Design the fitting that joins a PVC hose, 10 mm bore and 16 mm outside, to the aluminium inlet block of a sprayer's drop leg. The block has a parallel Rp1/4 port with 11 mm of thread; measured from the port's mouth, a 10 mm waterway crosses with its axis 14 mm in, and the fitting must not reach into it. The joint must not turn or loosen when the hose is tugged. A clamp with a 7 mm band closes over the hose. Up to 8 L/min of spray passes at 6 bar, with no passage under 6 mm. Crop chemicals and fertiliser run through it. We need 3,000 a year.

Brass C360 turns quickly from hexagon bar and stands up to most spray liquids if it is rinsed after fertiliser, so the whole fitting is one turned piece.

A taper thread in a parallel port wedges tight without needing a shoulder. Its crests and roots still leave a spiral path for a leak, so anaerobic sealant, with activator, goes on the threads before they are tightened. It binds by hand at 6 mm, and 1.5 turns with a wrench take it to 8 mm, 1 mm short of the waterway. The thread runs 10 mm, so 2 mm stays outside the port, followed by a 2.5 mm relief and a hexagon 14 mm across flats and 4 mm thick.

The hose end is 20 mm long, with four crests of 11.2 mm on a 10 mm root. They rise gently from the tip and drop square behind, so the hose slides on and resists coming off. At 4 mm pitch, a 7 mm band can cover two crests.

The 7.5 mm bore leaves 1.25 mm of wall at the root, and 8 L/min flows through it at 3 m/s.

The model, in FreeCAD:

```python
"""Inlet barb. Z runs from the thread's tip toward the hose; once tightened, the port's mouth lies at z = 8."""

import FreeCAD as App
import Part
from FreeCAD import Vector
from math import cos, radians, sin, tan

BSP_1_4 = (13.157, 1.337, 11.5)
TAPER = 1 / 16
BARB_GAUGE = 6
RELIEF = 2.5
PORT_NECK = 11.2
HEX_CHAMFER, HEX_INSET = 30, 0.3  # the hexagon's corners are turned off at this angle, from just inside the flats
BARB_SHANK, BARB_AF, BARB_HEX, BARB_BORE = 12.5, 14, 4, 7.5
BARB_D, BARB_L, BARB_PITCH, BARBS = 11.2, 20, 4, 4  # for 10 mm hose
BARB_LAND, BARB_GAP = 0.3, 1.3  # on and behind each crest
HOSE_BORE = 10


def turned(points):
    """A solid of revolution about Z from (radius, z) corners."""
    corners = [Vector(r, 0, z) for r, z in points]
    face = Part.Face(Part.makePolygon(corners + corners[:1]))
    return face.revolve(Vector(0, 0, 0), Vector(0, 0, 1), 360)


def hex_corner(af, inset):
    """The cone that turns a hexagon's corners off: radius at the end face, radius clear of the corners, and its height."""
    r, clear = af / 2 - inset, 0.625 * af
    return r, clear, (clear - r) * tan(radians(HEX_CHAMFER))


def hexagon(af, z0, z1):
    """Hexagon bar with flats toward Y and its corners turned off at both ends."""
    r, clear, rise = hex_corner(af, HEX_INSET)
    radius = af / 2 / cos(radians(30))
    corners = [Vector(radius * cos(radians(a)), radius * sin(radians(a)), z0) for a in range(0, 360, 60)]
    bar = Part.Face(Part.makePolygon(corners + corners[:1])).extrude(Vector(0, 0, z1 - z0))
    return bar.common(turned([(0, z0), (r, z0), (clear, z0 + rise), (clear, z1 - rise), (r, z1), (0, z1)]))


def male_end(size, length, relief, neck, gauge=0):
    """(radius, distance from the tip) along a male thread with its lead-in and the relief before its shoulder; with a gauge length it tapers."""
    lead, end, slope = round(0.7 * size[1], 1), length - relief, TAPER / 2 if gauge else 0
    r0, r1 = (size[0] / 2 + slope * (s - gauge) for s in (lead, end))
    return [(r0 - lead, 0), (r0, lead), (r1, end), (neck / 2, end), (neck / 2, length)]


def stub(outline, tip, sign):
    """A turned end whose tip lies at z = tip and points to sign."""
    return turned([(0, tip), *[(r, tip - sign * s) for r, s in outline], (0, tip - sign * outline[-1][1])])


BARB_PORT_END = male_end(BSP_1_4, BARB_SHANK, RELIEF, PORT_NECK, BARB_GAUGE)
CRESTS = [k * BARB_PITCH for k in range(1, BARBS + 1)]
TOOTH = [(BARB_D / 2, -BARB_LAND), (BARB_D / 2, 0), (HOSE_BORE / 2, 0), (HOSE_BORE / 2, BARB_GAP)]
BARB_END = [(HOSE_BORE / 2 - 0.3, 0), *[(r, crest + s) for crest in CRESTS for r, s in TOOTH], (HOSE_BORE / 2, BARB_L)]

seat = BARB_SHANK + BARB_HEX
barb = (
    hexagon(BARB_AF, BARB_SHANK, seat)
    .fuse(stub(BARB_PORT_END, 0, -1))
    .fuse(stub(BARB_END, seat + BARB_L, 1))
    .cut(Part.makeCylinder(BARB_BORE / 2, seat + BARB_L))
    .removeSplitter()
)

result = barb
Part.show(result)
```
